It closes the left end of a flail mower's cutting head and holds the rotor's bearing housing. Datum: the head's lift axis, y rearward, z up.

- Rotor axis (−211, −233). Housing: 100 mm spigot, six M8 on a 130 mm circle, the first at 30°.
- The rotor is longer than the head is wide. It goes in after welding, its 35 mm shaft end coming up from below. A separate piece shuts any opening.
- Head shell, welded on: outer line (0, −290), (−20, −170), (−135, −55), (−357, −39), (−382, −73), (−425, −87).
- A 40 mm square tube, centred at (−31, −131) and turned 45°, ends on the inner face and must vent and drain.
- Skid: M10 through-bolts (−378, −342), (−15, −322).
- M8 screws from outside: hatch (−322, −215); push guard (−242, −103), (−266, −71).
- The hatch's skin swings over the plate's front edge, at 182 mm inside radius about the hatch's screw. The tab for its buffer, 30 mm long, is welded on outside at (−455, −248).
- One skid may carry the head: 1,010 N. Stones strike inside.
- 200 a year.

Nearly everything on this side is screwed in from outside, where a nut inside would meet the knives. So I want plate thick enough to tap: 8 mm S355 gives M8 a full diameter of thread. It also stands up to stones and to the skid's load. The outline and openings are laser-cut, and the threads drilled and tapped.

The housing's bore is 100.4 mm. From it a 38 mm slot runs down and out of the lower edge, so the 35 mm shaft end passes with 1.5 mm each side. The slot takes away the lowest of the six threads. Five stay in the plate, and the piece that shuts the slot can carry the sixth.

The outline follows outside the shell, so there is an edge to weld against, and swells round the square tube with about 6 mm of land. In front it stays inside the hatch's skin. The tightest spot is the upper corner near (−358, −37). Rounded to 6 mm, it would let the skin pass with only 0.6 mm as the hatch opens. Play at the hatch's screw can take 0.45 mm of that and paint the rest, so this corner is rounded to 15 mm. That leaves 1.6 mm, and the edge still stands outside the shell. A 6 mm hole, 15 mm below the tube's centre, lets the tube breathe during coating and drain afterwards.

Every other opening is filled by a screw, the housing or the piece that shuts the slot. Even an empty 6 mm hole into the knives' chamber would let small stones fly out at the side.

The model, in CadQuery:

```python
"""Left end plate."""

from math import atan2, cos, degrees, radians, sin, sqrt, tan
import cadquery as cq

CLEAR = {3: 3.4, 4: 4.5, 5: 5.5, 6: 6.6, 8: 9, 10: 11, 12: 13.5, 16: 17.5}  # ISO 273 clearance holes
CROSS_TUBE = 40
END_T = 8
ROTOR = (-211, -233)
SHELL = [(0, -290), (-20, -170), (-135, -55), (-357, -39), (-382, -73), (-425, -87)]
END_EDGE = [(-240, -31, 60), (-327, -40, 30), (-358, -36.5, 15), (-384, -68, 12), (-430, -83, 4), (-424, -112), (-458, -140, 60),
            (-476, -200, 60), (-473, -256, 10), (-446, -310, 40), (-405, -352, 60), (-359, -362, 60), (-195, -372, 60), (-2, -340, 12),
            (14, -295, 12)]
TORSION_AT, TORSION_LAND, TORSION_VENT = 35, 6, 15  # the torsion tube: up the shell's sloping wall; plate round its end; its vent, below its middle
HOUSING_SPIGOT = 100
HOUSING_PCD = 130
ROTOR_SLOT = 38
HATCH = (-322, -215)
SKID_BOLTS = [(-378, -342), (-15, -322)]
PUSH_FOOT = (-233, -115)
PUSH_LEAN = 36.5
PUSH_BOLTS = (15, 55)
SIDES = (-1, 1)


def polar(length, angle, start=(0, 0)):
    return start[0] + length * cos(radians(angle)), start[1] + length * sin(radians(angle))


def heading(a, b):
    return degrees(atan2(b[1] - a[1], b[0] - a[0]))


def outline(points):
    """A closed wire through corners (u, v) or (u, v, radius); a corner with a third number is rounded by that radius."""
    wire = cq.Workplane("YZ")
    for i, (before, here, after) in enumerate(zip([points[-1], *points], points, [*points[1:], points[0]])):
        p = cq.Vector(*here[:2])
        r = here[2] if len(here) == 3 else 0
        a, b = (cq.Vector(*before[:2]) - p).normalized(), (cq.Vector(*after[:2]) - p).normalized()
        half = a.getAngle(b) / 2
        start, end = p + a * (r / tan(half)), p + b * (r / tan(half))
        wire = wire.lineTo(start.x, start.y) if i else wire.moveTo(start.x, start.y)
        if r:
            middle = p + (a + b).normalized() * (r / sin(half) - r)
            wire = wire.threePointArc((middle.x, middle.y), (end.x, end.y))
    return wire.close()


PUSH_HOLES = [polar(up, 90 + PUSH_LEAN, PUSH_FOOT) for up in PUSH_BOLTS]
HOUSING_HOLES = [polar(HOUSING_PCD / 2, 30 + 60 * k) for k in range(6)]
ROTOR_HOLES = [(ROTOR[0] + y, ROTOR[1] + z) for y, z in HOUSING_HOLES]
TORSION_OUT = heading(*SHELL[1:3]) - 90  # square to the shell's sloping wall
TORSION_SEAT = polar(TORSION_AT, TORSION_OUT + 90, SHELL[1])
TORSION = polar(CROSS_TUBE / 2, TORSION_OUT, TORSION_SEAT)

cap = [(*polar((CROSS_TUBE / 2 + TORSION_LAND) * sqrt(2), TORSION_OUT + s * 45, TORSION), 20) for s in SIDES]
back = [*cap, (-132, -47, 20)]

result = (
    outline([*END_EDGE, *back])
    .extrude(END_T)
    # the rotor's way in, and the torsion tube's vent and drain
    .pushPoints([(ROTOR[0], ROTOR[1] - 80)])
    .rect(ROTOR_SLOT, 160)
    .cutBlind(END_T)
    .pushPoints([(TORSION[0], TORSION[1] - TORSION_VENT)])
    .circle(6 / 2)
    .cutBlind(END_T)
    .pushPoints([ROTOR])
    .circle((HOUSING_SPIGOT + 0.4) / 2)
    .cutBlind(END_T)
    .pushPoints(SKID_BOLTS)
    .circle(CLEAR[10] / 2)
    .cutBlind(END_T)
    .pushPoints([HATCH, *PUSH_HOLES, *ROTOR_HOLES])
    .circle(8 / 2)
    .cutBlind(END_T)
)
```
